- Presses a roller against a hoist's hanging rope and shows a sensor when the rope goes slack.
- Datum: an upright 10 mm pivot screw; the arm lies level.
- Roller: on a 10 x 50 mm shoulder screw with M8 thread, in line with the arm, its middle 140 mm from the pivot.
- Spring: 15 mm across, 43 N, square to the arm 72 mm out, on the side away from the rope. Its end must stay put.
- Sensor: 12 mm face looking down from 12 mm above the arm's centre line, 72 mm out, 5.5 mm to the spring's side. It sees any metal within 4 mm.
- A fixed stop 26 mm to the rope's side, ending 104 mm out, limits the swing. There the arm must be wholly clear of the sensor.
- 20 a year.

The sensor settles the section. A 20 mm square bar brings its top within 2 mm of the face. Against the stop it has swung 8.7°, and its edge just passes the sensor, by about 0.3 mm. A 22 mm bar would still cover more than 1 mm of the face.

Loads are small: 43 N at 72 mm becomes 22 N at the roller. Aluminium 6061 is ample, light enough to follow the rope, and seen by this sensor.

Square bar is sawn to 130 mm, from 15 mm behind the pivot to 115 mm in front. Half the roller screw's 50 mm shoulder then brings the roller's middle to 140. The pivot hole is reamed to 10 mm, and the end is tapped M8, 16 mm deep. A 17 mm pocket, 14 mm deep, holds the spring's end.

CAD program (CadQuery, mm):

```python
"""Slack arm. Lies along z from its pivot; y is up."""

import cadquery as cq

PITCH = {3: 0.5, 4: 0.7, 5: 0.8, 6: 1, 8: 1.25, 10: 1.5, 12: 1.75, 16: 2, 20: 2.5}
TAP_DRILL = {3: 2.5, 4: 3.3, 5: 4.2, 6: 5, 8: 6.8, 10: 8.5, 12: 10.2, 16: 14, 20: 17.5}
ROPE_D = 8
SLACK_ARM = 20
ROLLER_D = 30
SLACK_PIVOT = (-140, -(ROLLER_D + ROPE_D) / 2)
SHOULDER_D, SHOULDER_L = 10, 50  # ISO 7379
SPRING_X = -68
SPRING_D = 15
SPRING_POCKET = 14


def sunk(mouth, *points):
    """A round hollow of (diameter, depth), from a point on the surface."""
    profile = [(d / 2, -z) for d, z in ((0, 0), *points)]
    return cq.Workplane("XZ", origin=mouth).polyline(profile).close().revolve(360, (0, 0), (0, 1))


def tapped(m, depth, mouth):
    """A blind thread, drilled three pitches deeper."""
    core, deep = TAP_DRILL[m], depth + 3 * PITCH[m]
    return sunk(mouth, (m, 0), (m, depth), (core, depth), (core, deep), (0, deep + 0.3 * core))


end = -SLACK_PIVOT[0] - SHOULDER_L / 2
pivot_hole = cq.Workplane("XZ").circle(SHOULDER_D / 2).extrude(SLACK_ARM, both=True)
spring_pocket = (
    cq.Workplane("YZ", origin=(-SLACK_ARM / 2, 0, SPRING_X - SLACK_PIVOT[0]))
    .circle((SPRING_D + 2) / 2)
    .extrude(SPRING_POCKET)
)

result = (
    cq.Workplane("XY", origin=(0, 0, -15))
    .rect(SLACK_ARM, SLACK_ARM)
    .extrude(end + 15)
    .cut(pivot_hole)
    .cut(tapped(8, 16, (0, 0, end)))
    .cut(spring_pocket)
)
```
